This arm holds the left end of a patrol robot's front bumper. Sizes are from the midpoint between the two body screws, on the outer face of the body's sloping underside.

- The slope falls rearward at 40 degrees. Two M6 threads lie 30 mm apart along it.
- The bumper is a box section with its back face upright, 64.5 mm ahead. Two M5 screws come through that face from the front, 34 and 54 mm outboard and 14 mm below the datum. The arm must hold their threads. The bumper's safety edge, clipped into a rail with four screws of its own, covers the way to them.
- Air vents begin 16.5 mm inboard and must stay open.
- The drives, stalled against a wall, push 305 N rearward through each arm.
- A crash at speed may bend the arm, but it must then be easy to replace.
- Spray and grit; 200 a year.

Two faces at different angles, joined by a short web, make a laser-cut and bent piece. I use 3.04 mm S235, powder coated. Steel bends in a crash before it cracks. To change the arm, unplug the safety edge under the body, unclip it and draw its lead out through the bumper, then take off its rail, with four screws; four more then free the arm.

The web stands upright, fore and aft, in line with the push. A foot folds inboard on to the slope, 54 mm long, with two 6.6 mm holes. It ends 11 mm inboard of them, short of the vents. The front flange folds outboard, 36 mm high, behind the bumper.

The web just behind that flange is the critical place. If the 305 N acts midway between the M5 screws, it is 29.5 mm from the web's middle: 9,000 N mm / (36 x 3.04² / 6) = 162 MPa, under the 235 MPa yield. The flange is too thin for good M5 threads, so two 6.4 mm holes take self-clinching nuts.

The part in build123d (millimetres):

```python
"""Left bumper arm, in the robot's coordinates: origin on the ground midway between the driven wheels, x to the robot's left, y rearward, z up.
The brief's datum, midway between the two body screws, is at (158, -209.5, 164.9)."""

from math import cos, dist, radians, sin, tan
from build123d import *

UP = (0, 0, 1)
LEFT = (1, 0, 0)
RIGHT = (-1, 0, 0)
FORE = (0, -1, 0)
SIDES = (-1, 1)  # the robot's right, then its left
ADD = Mode.ADD
CUT = Mode.SUBTRACT
CLEAR = {2: 2.4, 2.5: 2.9, 3: 3.4, 4: 4.5, 5: 5.5, 6: 6.6, 8: 9, 10: 11}  # ISO 273 medium
SKIN = 1.9
STOUT = 3.04
CLINCH = {3: 4.2, 4: 5.4, 5: 6.4}
BELLY_Z = 140
NOSE_Y = -267
NOSE_LOW = 213
NOSE_TOP = 380
CHIN_Y = -182
BONNET_Z, BONNET_END, KNEE_Y, FLOOR_SEAM = 515, 90, -111, -140
BUMPER_Y = -274
BUMPER_Z = 157
ARM_X = 171
EDGE_DROP = 6


def spot(point, way=UP, x=None):
    """A place whose z axis points the given way."""
    return Location(Plane(origin=point, z_dir=way, x_dir=x))


def polar(r, angle):
    return r * cos(radians(angle)), r * sin(radians(angle))


def raised(places, by):
    return [p * Pos(0, 0, by) for p in places]


def leg(plane, corners, i):
    """The face of one leg of a bent sheet: x along the leg, y along the bends, the metal under it."""
    a, b = (plane.from_local_coords(c) for c in corners[i:i + 2])
    return Plane(origin=a, x_dir=b - a, z_dir=(b - a).cross(plane.z_dir))


HOME = Location()
BONNET_LINE = [(BONNET_END, BONNET_Z), (KNEE_Y, BONNET_Z), (NOSE_Y, NOSE_TOP), (NOSE_Y, NOSE_LOW), (CHIN_Y, BELLY_Z + SKIN), (FLOOR_SEAM, BELLY_Z + SKIN)]
CHIN = leg(Plane.YZ, BONNET_LINE, 3)
CHIN_SCREWS = [Location(CHIN) * Pos(along, s * (ARM_X - 13)) for s in SIDES for along in (60, 90)]
RAIL_SCREWS = [spot((s * x, BUMPER_Y, BUMPER_Z - EDGE_DROP), FORE, LEFT) for s in SIDES for x in (192, 212)]


def outline(points):
    """A sketch through (x, y) or (x, y, corner radius)."""
    with BuildSketch() as sketch:
        Polygon(*[p[:2] for p in points], align=None)
        for x, y, r in (p for p in points if len(p) > 2 and p[2]):
            fillet(sketch.vertices().sort_by_distance((x, y, 0))[0], r)
    return sketch.sketch


def prism(shape, z0, z1, mode=ADD, on=Plane.XY):
    sketch = outline(shape) if isinstance(shape, list) else shape
    extrude(on.offset(z0) * sketch, z1 - z0, dir=on.z_dir, mode=mode)


def disc(d, z0, z1, mode=ADD, at=(HOME,)):
    with Locations(*raised(at, (z0 + z1) / 2)):
        Cylinder(d / 2, abs(z1 - z0), mode=mode)


def drill(places, d, depth):
    disc(d, -depth, 0, CUT, places)


def clear(places, m, depth):
    drill(places, CLEAR[m], depth)


def bent(plane, corners, t, spans, r=None):
    """A bent sheet, the metal left of the line through the corners, inside radius r or t. Each leg spans (low, high) along the bends, or has rows (along, low, high)."""
    r, legs = r or t, [leg(plane, corners, i) for i in range(len(corners) - 1)]
    turns = [0, *(a.x_dir.get_signed_angle(b.x_dir, plane.z_dir) for a, b in zip(legs, legs[1:])), 0]
    backs = [(r + t if a > 0 else r) * tan(radians(abs(a) / 2)) for a in turns]
    spans = [s if isinstance(s, list) else [(0, *s), (1e4, *s)] for s in spans]
    for i, (face, rows) in enumerate(zip(legs, spans)):
        start, end = backs[i], dist(*corners[i:i + 2]) - backs[i + 1]
        rows = [(min(max(s, start), end), low, high) for s, low, high in rows]
        if end - start > 0.01:
            prism([(s, low) for s, low, _ in rows] + [(s, high) for s, _, high in rows[::-1]], -t, 0, on=face)
        if turn := turns[i + 1]:
            low, high = max(rows[-1][1], spans[i + 1][0][1]), min(rows[-1][2], spans[i + 1][0][2])
            edge = Face(Wire.make_polygon([face.from_local_coords((end, w, z)) for w, z in ((low, 0), (high, 0), (high, -t), (low, -t))]))
            revolve(edge, Axis(face.from_local_coords((end, 0, -r - t if turn > 0 else r)), plane.z_dir * turn), abs(turn))


def lip(root, out, metal, t, angle, length, span, r=None):
    """A flange on a sheet's edge at root: out leaves the edge, metal points into the sheet, and a positive angle folds that way."""
    back = ((r or t) + (t if angle > 0 else 0)) * tan(radians(abs(angle) / 2))
    x, y = polar(length, angle)
    root_span = span[0][1:] if isinstance(span, list) else span
    bent(Plane(origin=root, x_dir=out, z_dir=Vector(out).cross(Vector(metal))), [(0, 0), (back, 0), (back + x, y)], t, [root_span, span], r)


root, low, high = BUMPER_Y + 2 * STOUT, BUMPER_Z - 19, BUMPER_Z + 17
with BuildPart() as p:
    heel = [tuple(CHIN.from_local_coords((along, 0, off)))[1:] for along, off in ((102, 14), (102, 2 * STOUT), (48, 2 * STOUT), (48, 10))]
    prism([(root, high), (root, low), *heel], ARM_X, ARM_X + STOUT, on=Plane.YZ)
    lip(CHIN.from_local_coords((75, ARM_X + STOUT, 2 * STOUT)), -CHIN.z_dir, RIGHT, STOUT, 90, 27, (-27, 27))
    lip((ARM_X, root, (low + high) / 2), FORE, LEFT, STOUT, 90, 52, ((low - high) / 2, (high - low) / 2))
    clear(raised(CHIN_SCREWS[2:], STOUT), 6, STOUT)
    drill(RAIL_SCREWS[2:], CLINCH[5], STOUT)

result = p.part
```
